A worm gearbox has to stand 64 mm above a flat steel deck, and your part is what it stands on. The gearbox's underside is 172 mm long and 112 mm wide. Its feet take M10 bolts on a pattern 120 mm along by 90 mm across. Directly below, on the same centre, the deck has four M8 bolts coming up, 210 mm along by 50 mm across. The gearbox and motor weigh about 16 kg. The output shaft lies crosswise and reacts with up to 228 N m in either direction, so one end of your part is pulled up while the other is pressed down. All nuts and bolt heads must be reachable before or after it is placed. Outdoor machine; 240 a year.

One strip folded into a hat shape does the whole job: top, two uprights and two feet. It is S235, 4 mm thick, laser-cut with its holes and bent four times. A welded stand would add seams and distortion.

The top is 172 mm long, as long as the gearbox, and the strip is 120 mm wide to carry its 112 mm. The open sides let a spanner reach the M10 heads underneath before the unit goes onto the deck.

The feet extend to 120 mm from the middle. The M8 nuts sit 19 mm outside the uprights, clear of the bends.

The output torque pulls one foot up with 228 / 0.21 = 1,086 N. Over 19 mm that bends the foot with 20.6 N m, on 120 x 4² / 6 = 320 mm³: 64 MPa. The top is bent harder, at the M10 bolts. They lie 45 mm in from the M8 bolts, so the moment there is 48.9 N m if the nuts' clamping is left out, and the two 11 mm holes leave 98 x 4² / 6 = 261 mm³: 187 MPa. S235 yields at 235 MPa, so the strip holds at full torque, by a factor of 1.25. The bends have an inside radius of 4 mm, one thickness, so the sheet doesn't crack.

The model, in build123d:

```python
"""Pedestal. Its length lies along x, and its feet stand on z = 0."""

from build123d import *

SIDES = (-1, 1)
CLEAR = {3: 3.2, 4: 4.5, 5: 5.5, 6: 6.6, 8: 9, 10: 11}  # clearance holes
DRIVE_Z = 388
RAIL_TOP = 195
TUBE = 40
DECK_T = 3
DECK_Z = RAIL_TOP + TUBE + DECK_T
GEAR_HALF = 86
GEAR_FEET = (90, 120)
PEDESTAL_T, PEDESTAL_W, PEDESTAL_END, PEDESTAL_BOLTS = 4, 120, 120, (50, 210)
PEDESTAL_H = DRIVE_Z - GEAR_HALF - DECK_Z


def grid(size, at=(0, 0)):
    """The four corners of a rectangular bolt pattern."""
    return [(at[0] + a * size[0] / 2, at[1] + b * size[1] / 2) for a in SIDES for b in SIDES]


def folded(middle, thickness, width):
    """Strip bent through the (x, z) corners of its middle line, with an inside radius of one thickness; its width lies along y."""
    with BuildPart() as strip:
        with BuildLine(Plane.XZ) as line:
            FilletPolyline(*middle, radius=1.5 * thickness)
        with BuildSketch(Plane(line.line @ 0, x_dir=(0, 1, 0), z_dir=line.line % 0)):
            Rectangle(width, thickness)
        sweep(path=line.line)
    return strip.part


def hat(span, height, end, t):
    """Middle line of a hat section: outside span and height, feet reaching to end."""
    x, top = (span - t) / 2, height - t / 2
    return [(-end, t / 2), (-x, t / 2), (-x, top), (x, top), (x, t / 2), (end, t / 2)]


PEDESTAL_LINE = hat(2 * GEAR_HALF, PEDESTAL_H, PEDESTAL_END, PEDESTAL_T)

with BuildPart() as pedestal:
    add(folded(PEDESTAL_LINE, PEDESTAL_T, PEDESTAL_W))
    with Locations(*grid(GEAR_FEET[::-1])):
        Hole(CLEAR[10] / 2)
    with Locations(*grid(PEDESTAL_BOLTS[::-1])):
        Hole(CLEAR[8] / 2)

result = pedestal.part
```
